- Needed: 300 a year, one at the head of each truck's central lift cylinder.
- It guides and wipes a 70 mm chromed rod, and stops the piston at full stroke.
- Datum: the top face of the cylinder's collar, z up. The collar has a thread M86 × 1.5 down to z = −21, a relief to −25, then an 82 mm bore to −45.
- The piston's top, 77.5 mm across, must stop at z = −40 with up to 67 kN behind it.
- A moving crosshead comes down to z = 15.
- Bought rings to house: rod seal 70 × 76 × 6, wiper 70 × 76 × 4, split guide ring 70 × 73 × 10, O-ring 78.5 × 2.
- It must come out on the truck for new seals, in warehouse dust.

One turned piece does all these jobs. Cast iron suits it: the grooves cut cleanly, and the end stop loads it in compression. The piston meets it on a ring of 702 mm², so 67 kN gives 95 MPa.

It is 50 mm long: 40 mm below the collar's face, which sets the stop, and a 10 mm flange above, which leaves 5 mm under the crosshead.

The metal bore is 70.5 mm, 0.25 mm clear of the rod all round, so the rod runs only on the guide ring. From the bottom come guide ring, rod seal and wiper, with the wiper behind a lip at the top to meet the dust first. The O-ring lies in the plain nose below the thread and closes the joint with the collar.

The flange is 98 mm across. Two opposed holes in its rim, 4.5 mm wide, take a hook spanner, since there is no height for a hexagon.

The model, in build123d:

```python
"""Gland of the central lift cylinder. Z points up, and the collar's top face, the brief's z = 0, is at z = 1650 here."""

from build123d import *

SIDES = (-1, 1)
CUT = Mode.SUBTRACT
SEAT_Z = (712, 737)
FREE = dict(rod=70, barrel=90, bore=78, base=72, port=54, bleed=90, foot=SEAT_Z[1], collar=1650, piston=66, low=1610, top=2400)
GLAND_L = 50
SPANNER_D = 4.5
GUIDE_RING, GUIDE_PLAY, METAL_GAP = (1.5, 10), 0.04, 0.25  # rods and pistons run on rings, clear of the metal


def outline(points, plane=Plane.XY):
    """A closed sketch through points; a third figure rounds that corner."""
    with BuildSketch(plane) as sketch:
        Polygon(*[p[:2] for p in points], align=None)
        for u, v, r in [p for p in points if len(p) == 3]:
            fillet(sketch.vertices().sort_by_distance((u, v, 0))[0], r)
    return sketch.sketch


def turned(profile, mode=Mode.ADD):
    """A profile of (radius, z), revolved about Z."""
    revolve(outline(profile, Plane.XZ), Axis.Z, mode=mode)


def rods(spots, along, d, length, mode=Mode.ADD):
    with Locations(*[Plane(p, z_dir=along) for p in spots]):
        Cylinder(d / 2, length, align=(Align.CENTER, Align.CENTER, Align.MIN), mode=mode)


def drill(spots, along, d, depth, blind=False):
    rods(spots, along, d, depth, CUT)
    if blind:
        with Locations(*[Plane(p, z_dir=along).offset(depth) for p in spots]):
            Cone(d / 2, 0, 0.3 * d, align=(Align.CENTER, Align.CENTER, Align.MIN), mode=CUT)


def rod_ring(c):
    """The room of the guide ring in a gland: radii and heights."""
    r, low = c["rod"] / 2 + GUIDE_PLAY, c["collar"] + 21 - GLAND_L
    return (r, r + GUIDE_RING[0]), (low, low + GUIDE_RING[1])


c = FREE

with BuildPart() as part:
    bore, seat, top = c["rod"] / 2 + METAL_GAP, c["rod"] / 2 + 3.04, c["collar"]
    low, nose, thread, flange = top + 10 - GLAND_L, c["bore"] / 2 + 1.96, c["bore"] / 2 + 4, c["barrel"] / 2 + 4
    (_, floor), (a, b) = rod_ring(c)
    turned([(bore + 0.5, low), (nose - 0.5, low), (nose, low + 1), (nose, low + 5), (nose - 1.5, low + 5), (nose - 1.5, low + 7.8), (nose, low + 7.8), (nose, low + 17), (thread - 1, low + 17), (thread, low + 18),
            (thread, top - 4), (thread - 1.2, top - 4), (thread - 1.2, top), (flange, top), (flange, top + 9), (flange - 1, top + 10), (seat - 2, top + 10), (seat - 2, top + 8), (seat, top + 8), (seat, top + 4), (bore, top + 4),
            (bore, top - 9), (seat, top - 9), (seat, top - 15), (bore, top - 15), (bore, b + 0.2), (floor, b + 0.2), (floor, a), (bore, a), (bore, low + 0.5)])
    for s in SIDES:
        drill([(s * flange, 0, top + 5)], (-s, 0, 0), SPANNER_D, 4.5, blind=True)  # for a hook spanner

result = part.part
```
